A field carrier's deck holds its battery and electronics under a removable lid. Task modules are bolted down through this lid.

Datum: deck centre, at the lid's underside, which sits 3 mm above the steel frame on washers and a foam seal.

- Module bolts: M16 at x ±230 and ±690, y ±380 mm. Each carries about 3.7 kN down through a washer.
- M6 fixings: (0, 0), (±380, 0), (1014, −250), (1014, 210), (−1014, 250), (−1014, −210).
- A vent with a 22 mm barrel at (−890, −196); a cable grommet for a 40 mm hole at (915, −130).
- Rain must run off outside the side panels, whose faces stand at y ±452 with tops 39 mm below datum, and the end panels, at x ±1064 with tops 21 mm below.
- Light enough for two people to lift.
- 100 needed each year.

With 100 lids a year, a press tool or mould over two metres long is out of the question. One sheet of 5052-H32, laser cut and folded, needs neither, and it resists weather well under powder coat.

At 3 mm the lid weighs about 16 kg; steel of that thickness would be near 45 kg. Module loads pass straight through the sheet into the washers, so it does not have to span with them.

The long edges fold down 33° with 60 mm lips, which end 455 mm from the centre, 3 mm outside the side panels. The end lips fold 45° and reach 1,070 mm, 6 mm past the end panels. They shed water and stiffen the free edges. The four corners are cut off obliquely and have no lip, so neighbouring folds never meet and no corner needs welding.

The M16 holes are 17.5 mm and the M6 holes 6.6 mm. That leaves 0.75 mm and 0.3 mm of play each way, too little for a welded frame two metres long, which can be out by 2 mm or more. The frame's threads must therefore be drilled and tapped after welding, in one setting.

The model, in build123d:

```python
"""Top cover. The origin is on the floor below the deck's centre; the lid's underside, the brief's datum, lies at z = 1347."""

import math
from collections import namedtuple
from build123d import *

DECK_TOP = 1350
CLEAR = {3: 3.4, 4: 4.5, 5: 5.5, 6: 6.6, 8: 9, 10: 11, 12: 13.5, 16: 17.5, 18: 19}
UP = (0, 0, 1)
DOWN = (0, 0, -1)
FORE = (1, 0, 0)
AFT = (-1, 0, 0)
Holes = namedtuple("Holes", "at way d depth kind", defaults=["drill"])
Panel = namedtuple("Panel", "outline holes windows flanges", defaults=[(), (), ()])
Flange = namedtuple("Flange", "start end angle panel")
Sheet = namedtuple("Sheet", "panel thickness plane radius", defaults=[0])


def mirrored(half):
    """A whole outline from its half at +x."""
    return [*half, *[(-x, *rest) for x, *rest in reversed(half)]]


def oblong(x0, x1, y0, y1, radius=0):
    return [(x0, y0, radius), (x1, y0, radius), (x1, y1, radius), (x0, y1, radius)]


def outline(corners):
    """A face through corners (x, y) or (x, y, radius)."""
    face = Face(Wire.make_polygon([c[:2] for c in corners]))
    for x, y, radius in (c for c in corners if len(c) > 2 and c[2]):
        face = face.fillet_2d(radius, [face.vertices().sort_by_distance((x, y, 0))[0]])
    return face if face.normal_at().Z > 0 else -face


def blank(panel):
    """One face of a sheet, with its holes and windows."""
    with BuildSketch() as face:
        add(outline(panel.outline))
        for x, y, d in panel.holes:
            with Locations((x, y)):
                Circle(d / 2, mode=Mode.SUBTRACT)
        for window in panel.windows:
            add(outline(window), mode=Mode.SUBTRACT)
    return face.sketch


def edge_plane(flange):
    """The plane of a flange before it is bent, at the start of its bend."""
    start, end = Vector(flange.start), Vector(flange.end)
    return Plane((start + end) / 2, x_dir=start - end, z_dir=UP)


def leaves(panel, thickness, radius, at):
    """The flat faces and the bends of a folded sheet."""
    solids = [at * Solid.extrude(blank(panel).face(), (0, 0, thickness))]
    for flange in panel.flanges:
        root, half = at * edge_plane(flange).location, math.dist(flange.start, flange.end) / 2
        height = thickness + radius if flange.angle > 0 else -radius
        edge = Face(Wire.make_polygon([(-half, 0, 0), (half, 0, 0), (half, 0, thickness), (-half, 0, thickness)]))
        solids.append(root * Solid.revolve(edge, abs(flange.angle), Axis((0, 0, height), FORE if flange.angle > 0 else AFT)))
        solids += leaves(flange.panel, thickness, radius, root * Pos(0, 0, height) * Rot(flange.angle, 0, 0) * Pos(0, 0, -height))
    return solids


def lip(start, end, angle, length, holes=(), flanges=()):
    """A plain flange as long as its edge."""
    half = math.dist(start, end) / 2
    return Flange(start, end, angle, Panel(oblong(-half, half, 0, length), holes, (), flanges))


BAY = 760
BEAM_HIGH = 1324
NOSE_X = 1052
COVER_T, COVER_HALF, COVER_CORNER, COVER_END, COVER_END_HALF, SEAL_GAP = 3, 401, 970, 1050, 347, 3
FRAME_TOP = DECK_TOP - COVER_T - SEAL_GAP
MOUNT_Y = 380
NOSE_BAR_W = 50
BAR_T = 15
AERIAL_X = 1014
MOUNT_HIGH = FRAME_TOP - BEAM_HIGH
MOUNT_HOLES = Holes([(x, 0, 0) for x in (-690, -230, 230, 690)], DOWN, 16, MOUNT_HIGH, "tap")
BRACE_X = BAY / 2
NOSE_BAR_X = NOSE_X - NOSE_BAR_W / 2
NOSE_BAR_HOLES = Holes([(AERIAL_X - NOSE_BAR_X, y, 0) for y in (-250, 210)], DOWN, 6, BAR_T, "tap")
MOUNT_PLUGS = [(x, y, DECK_TOP) for x, _, _ in MOUNT_HOLES.at for y in (-MOUNT_Y, MOUNT_Y)]
AERIAL_FEET = [(0, 0, DECK_TOP), (BRACE_X, 0, DECK_TOP), *[(AERIAL_X, y, DECK_TOP) for _, y, _ in NOSE_BAR_HOLES.at]]
COVER_SCREWS = [(-AERIAL_X, -y, DECK_TOP) for _, y, _ in NOSE_BAR_HOLES.at] + [(-BRACE_X, 0, DECK_TOP)]
VENT = (-890, -196, DECK_TOP)
GROMMET = (915, -130, DECK_TOP)
BARREL_D = 22
GROMMET_D = 40
COVER_EDGES = mirrored([(COVER_CORNER, -COVER_HALF), (COVER_END, -COVER_END_HALF), (COVER_END, COVER_END_HALF), (COVER_CORNER, COVER_HALF)])
TOP_COVER = Sheet(Panel(COVER_EDGES, [*[(x, y, CLEAR[16]) for x, y, _ in MOUNT_PLUGS], *[(x, y, CLEAR[6]) for x, y, _ in AERIAL_FEET + COVER_SCREWS], (*VENT[:2], BARREL_D + 0.5), (*GROMMET[:2], GROMMET_D)], (),
                        [lip(COVER_EDGES[k], COVER_EDGES[(k + 1) % 8], angle, long) for k, angle, long in ((1, -45, 22), (5, -45, 22), (3, -33, 60), (7, -33, 60))]), COVER_T, Plane.XY.offset(DECK_TOP - COVER_T), 4)
sheet = TOP_COVER

with BuildPart() as part:
    add(leaves(sheet.panel, sheet.thickness, sheet.radius, sheet.plane.location))

result = part.part
```
